The right post carries one end of a router's moving gantry. Datum: y from the rear cross member's centre, backwards; z from the bench, in mm.

Inner face:
- Two cross members end here at y -60 and 0, with M6 threads at z 20 and 40. Their screws come from the outer face, on washers 17 across and 3 thick that span its slots.
- Two 12 mm rods enter at y 45, z 246 and 366. Blocks 18.2 wide, 18.8 deep and 20 high, slid down inside the post and bonded, hold them from 9 mm behind this face; M6 screws reach them from outside.

Outer face: a NEMA 23 motor (56.4 square, holes 47.14, pilot 38.1) at y 45, z 306. Its 20 mm coupling turns inside the post.

Rear edge: a tie beam, held by M6 screws at z 221 and 251.

Above z 75 stay behind y -2. The carriage passes over at z 388. Side load is 50 N at z 306. 500 a year.

Blocks must slide down inside and nuts must slide in the rear edge, so an extrusion suits: a 30 x 150 section of 6063-T6 with slots outside and hollows between its cells. One hollow lies on the line y 45.

The front 75 mm is cut away above z 74. That leaves a long foot for the cross members and a column behind y 0. The top ends at z 386, 2 mm under the carriage.

The 56.4 mm motor fits the 75 mm column with 1.8 mm to spare at the rear. Its pilot seat is 2.5 mm deep, to pass right through the slot's 2.2 mm lips. A 25 mm bore clears the coupling.

If this post took all 50 N, the foot would see 50 × 276 = 13.8 N m. Over screw rows 20 mm apart that is 345 N a screw, against about 2.5 kN of preload at 3 N m.

CAD program (FreeCAD, mm):

```python
"""Right post.

The origin lies at mid-thickness, at the brief's y 0 and on the post's lower end, which is the brief's z 10; the outer face is at +x.
POST_Y and the y values worked from it count from the machine's front, where the brief's y 0 is 360.
"""

import math

import FreeCAD as App
import Part
from FreeCAD import Vector

LEAD_IN = 0.5  # chamfer at the mouth of each seat
CLEAR = {2: 2.4, 2.5: 2.9, 3: 3.4, 4: 4.5, 5: 5.5, 6: 6.6}  # clearance holes
SLOT_PITCH = 30
POST_T, POST_W = 30, 150
POST_SLOT = [(4.1, 0), (4.1, 2.2), (8.2, 2.2), (8.2, 5), (4.2, 9)]
POST_HOLLOW = [(9.3, 4.1), (4.6, 8.8), (4.6, 12.8)]
POST_CORE, POST_CORNER_HOLE = 6.8, 3.4
MEMBER_T = 20
MOTOR_HOLES = 47.14
PILOT_SEAT = 38.2
POST_PILOT_DEPTH = 2.5  # right through the lips of the post's slot
ROD_SOCKET = 12.02
COUPLING_HOLE = 25
BEAM_H = 60
Y_Z = BEAM_H / 2
POST_Y, POST_Z, POST_H, FOOT_H = 285, 10, 376, 64
POST_CORNER = 5  # radius at the foot
POST_FRONT, POST_REAR = POST_Y + POST_W / 2, POST_Y + POST_W
CROSS_Y = (POST_Y + SLOT_PITCH / 2, POST_FRONT)
X_Y, X_Z, X_ROD_Z = POST_REAR - SLOT_PITCH, 306, 60
X_SOCKET = 12
X_PILOT = (POST_T - X_SOCKET) / 2  # from the post's inner face to the block that holds a rod's end
SIDES = (-1, 1)


def corners(a, b):
    return [(sx * a / 2, sy * b / 2) for sx in SIDES for sy in SIDES]


def hole(d, depth, point, inward):
    return Part.makeCylinder(d / 2, depth, point, inward)


def seat(d, depth, point, inward):
    """A bore with its lead-in."""
    mouth = Part.makeCone(d / 2 + LEAD_IN, d / 2 - 0.1, LEAD_IN + 0.1, point, inward)
    return [hole(d, depth, point, inward), mouth]


def slot(origin, inward, half):
    """A T-slot's outline, from its mouth at origin."""
    (x, y), (ix, iy) = origin, inward
    points = [(-u, d) for u, d in half] + half[::-1]
    return [(x + u * iy + d * ix, y - u * ix + d * iy) for u, d in points]


def rounded_face(points):
    """A face from corners given as x, y and radius, which is 0 for a sharp corner."""
    arcs = []
    for i, (x, y, r) in enumerate(points):
        corner = Vector(x, y, 0)
        if r == 0:
            arcs.append((corner, None, corner))
            continue
        before = (Vector(*points[i - 1][:2], 0) - corner).normalize()
        after = (Vector(*points[(i + 1) % len(points)][:2], 0) - corner).normalize()
        half_angle = before.getAngle(after) / 2
        setback = r / math.tan(half_angle)
        middle = (before + after).normalize() * (r / math.sin(half_angle) - r)
        arcs.append((corner + before * setback, corner + middle, corner + after * setback))
    edges = []
    for i, (start, middle, end) in enumerate(arcs):
        edges.append(Part.LineSegment(arcs[i - 1][2], start).toShape())
        if middle is not None:
            edges.append(Part.Arc(start, middle, end).toShape())
    return Part.Face(Part.Wire(edges))


def disc(d, x, y):
    return Part.Face(Part.Wire(Part.makeCircle(d / 2, Vector(x, y, 0))))


def cell_section(cell, cells, half_slot, hollow, core, corner_hole=0):
    """A row of square cells along y: a slot in each free face, a core in each cell, a hollow between cells."""
    length = cell * cells
    centres = [(k + 0.5) * cell - length / 2 for k in range(cells)]

    quarter = [(v, u) for u, v in hollow[::-1]]
    ring = quarter + [(-x, y) for x, y in quarter[::-1]]
    ring += [(-x, -y) for x, y in ring]
    void = rounded_face([(x, y, cell / 12) for x, y in ring])

    outline = []
    for y in centres:
        outline += [(*p, 0) for p in slot((cell / 2, y), (-1, 0), half_slot)]
    outline.append((cell / 2, length / 2, cell / 15))
    outline += [(*p, 0) for p in slot((0, length / 2), (0, -1), half_slot)]
    outline.append((-cell / 2, length / 2, cell / 15))
    outline += [(-x, -y, r) for x, y, r in outline]

    openings = [void.translated(Vector(0, y + cell / 2, 0)) for y in centres[:-1]]
    openings += [disc(core, 0, y) for y in centres]
    if corner_hole:
        places = corners(cell - 2 * corner_hole - 0.4, length - 2 * corner_hole - 0.4)
        openings += [disc(corner_hole, x, y) for x, y in places]
    return rounded_face(outline).cut(openings).Faces[0]


def post_section():
    return cell_section(POST_T, POST_W // POST_T, POST_SLOT, POST_HOLLOW, POST_CORE, POST_CORNER_HOLE)


def post_point(y, z):
    """A point of the gantry in a post's own y and z."""
    return y - POST_FRONT, z - POST_Z


FOOT_HOLES = [post_point(y, Y_Z + s * MEMBER_T / 2) for y in CROSS_Y for s in SIDES]
POST_ROD_HOLES = [post_point(X_Y, X_Z + s * X_ROD_Z) for s in SIDES]
POST_SCREW_HOLE = post_point(X_Y, X_Z)


def post(side):
    """The profile's front half is cut away above the foot."""
    body = post_section().extrude(Vector(0, 0, POST_H))
    waste = Part.makeBox(2 * POST_T, POST_W, POST_H, Vector(-POST_T, -POST_W, FOOT_H))
    waste = waste.makeFillet(POST_CORNER, [e for e in waste.Edges if e.BoundBox.XLength > POST_T])
    body = body.cut(waste)

    outward = Vector(side, 0, 0)
    tools = []
    for y, z in FOOT_HOLES + POST_ROD_HOLES:
        tools.append(hole(CLEAR[6], POST_T, Vector(-side * POST_T / 2, y, z), outward))
    for y, z in POST_ROD_HOLES:
        tools += seat(ROD_SOCKET, X_PILOT, Vector(-side * POST_T / 2, y, z), outward)
    return body.cut(tools)


right = post(1)

# NEMA 23 face
face_centre = Vector(POST_T / 2, *POST_SCREW_HOLE)
inward = Vector(-1, 0, 0)
tools = seat(PILOT_SEAT, POST_PILOT_DEPTH, face_centre, inward)
tools.append(hole(COUPLING_HOLE, POST_T, face_centre, inward))
for y, z in corners(MOTOR_HOLES, MOTOR_HOLES):
    tools.append(hole(CLEAR[4], POST_T, face_centre + Vector(0, y, z), inward))

result = right.cut(tools).removeSplitter()
Part.show(result)
```
